The control console of a bench machine needs a housing for its keys and small display. It has to go in from the front, without screws.

Measured from the middle of the opening, on the console's outer face:
- the wall is 3 thick, and the opening 128 by 33 with corners of radius 3.5;
- the sloping face leaves 23 above and below the middle;
- 25 is free behind the wall for housing and electronics;
- the printed key sheet is 132 by 37 and 1 thick, and its edge must not be open to fingernails;
- keys are pressed with up to 10 N;
- a cable 4 thick comes to the middle of the housing's back.

Indoor use, wiped with a damp cloth. 300 a year.

The rim has to do most of the work: it covers the opening, carries the key presses and protects the sheet. At 138 by 43 it overlaps the wall by 5 on every side. It is 2.5 thick, with a recess 1.5 deep for the key sheet, whose face then lies 0.5 below the edge. The recess is 132.4 by 37.4, which leaves 0.2 on every side of the sheet; in a recess of exactly its own size the sheet might not lie flat. A 1.2 chamfer round the outside eases the cloth over the edge, but 1.3 of the edge stays upright below it, and dirt can gather at its foot.

The closed body behind it, 122 by 32.4 and 14 deep, is the electronics' room. It stops short of the opening's ends to clear the corner radii and to leave the tip of the snap arm at each end 2.1 to bend into.

A solid body would hold no electronics, and so thick a lump of ABS would sink and warp in the mould. So it is hollow from behind, with walls of 2 and a floor of 2 under the key sheet. Under its back cover that leaves a room of 118 by 28.4 by 11. The cover is a piece of its own, and is asked of its designer: ABS, 117.6 by 30 by 2, with a hole of 4.5 in the middle for the cable. It lies flush in a step 1 wide along both long walls and is cemented in, so a faulty unit is replaced whole.

The floor has an opening of 35 by 16 for the display, which is 34 by 15, and to the right of it a slot of 3 by 16 for the key sheet's tail. The sheet's designer is asked to let the tail leave the sheet there, 4 left of the middle, and to make it no wider than 15. Even if only a strip of floor 14 wide carries a key pressed with 10 N, it gives 10 x 28.4³ / (48 x 2300 x 14 x 2³ / 12) = 0.2.

The arms are 16 wide and 1.4 thick, and catch 0.5 behind the 3 mm wall. Rooted in the rim, an arm would have its catch only 3 from its root and be far too stiff: bending it by 0.5 would strain it by 1.5 x 1.4 x 0.5 / 3² = 12%, and ABS bears only a few per cent. Such arms would crack or not go in.

So each arm is free of the rim and joined to the body at its rear end instead, 12 to 14 behind the wall's outer face, and ends at its catch. The catch lies 3.3 behind that face, not 3, to leave play for paint and the wall's tolerance; the rim can lift by up to 0.3 in return. The arm bends over 8.7, and is strained by 1.5 x 1.4 x 0.5 / 8.7² = 1.4%. An opening of 17 by 3.5 in the rim's floor over each arm, hidden by the key sheet, lets the mould shape the catch. Beside each arm, two ribs on the body's end reach to 0.2 from the opening's end, so that a push sideways can't unhook the unit: 0.3 of the catch stays behind the wall. They are as deep as the body, and so guide it in from the start: no arm is bent by more than 0.7, which strains it by 1.9%. The fit still has to be tried, and the unit isn't meant to come out often. Snap arms and recess suit moulded ABS.

The part in CadQuery (millimetres):

```python
"""Keypad."""

import cadquery as cq

BOTH = (-1, 1)
CONSOLE_WALL = 3
KEYPAD_W = 138
KEYPAD_H = 43
KEYPAD_CUT = (128, 33)


def pair(middle, half):
    return middle - half, middle + half


def block(xs, ys, zs):
    """A box between the given faces."""
    size = [max(v) - min(v) for v in (xs, ys, zs)]
    return cq.Workplane("XY").box(*size, centered=False).translate((min(xs), min(ys), min(zs)))


def make_keypad_bezel():
    w, h = KEYPAD_CUT
    bezel = (
        cq.Workplane("XY")
        .rect(KEYPAD_W, KEYPAD_H)
        .extrude(2.5)
        .edges("|Z")
        .fillet(4)
        .faces(">Z")
        .edges()
        .chamfer(1.2)
    )
    pocket = (
        cq.Workplane("XY", origin=(0, 0, 1))
        .rect(KEYPAD_W - 5.6, KEYPAD_H - 5.6)  # 0.2 of play round the key sheet
        .extrude(2)
        .edges("|Z")
        .fillet(2)
    )
    bezel = (
        bezel.cut(pocket)
        .union(block(pair(0, w / 2 - 3), pair(0, h / 2 - 0.3), (-14, 0)))
        .cut(block(pair(0, w / 2 - 5), pair(0, h / 2 - 2.3), (-14, -1)))  # the electronics' room
        .cut(block(pair(0, w / 2 - 5), pair(0, h / 2 - 1.3), (-14, -12)))  # seat of the back cover
    )
    for xs in ((-43.5, -8.5), (-5.5, -2.5)):  # for the display and the key sheet's tail
        bezel = bezel.cut(block(xs, (-6, 10), (-1, 1)))
    for s in BOTH:
        # lets the mould shape the catch
        bezel = bezel.cut(block((s * (w / 2 - 3), s * (w / 2 + 0.5)), pair(0, 8.5), (0, 1)))
        for y in pair(0, 11):  # ribs that keep the unit from shifting off its catches
            bezel = bezel.union(block((s * (w / 2 - 3), s * (w / 2 - 0.2)), pair(y, 1), (-14, 0)))
    # snap arms, rooted at the body's rear end; the catch has 0.3 of play behind the wall
    arm = [
        (w / 2 - 3, -14),
        (w / 2 - 0.6, -14),
        (w / 2 + 0.5, -CONSOLE_WALL - 0.3),
        (w / 2 - 0.9, -CONSOLE_WALL - 0.3),
        (w / 2 - 1.8, -12),
        (w / 2 - 3, -12),
    ]
    for s in BOTH:
        bezel = bezel.union(
            cq.Workplane("XZ").polyline([(s * x, z) for x, z in arm]).close().extrude(8, both=True)
        )
    return bezel


result = make_keypad_bezel()
```
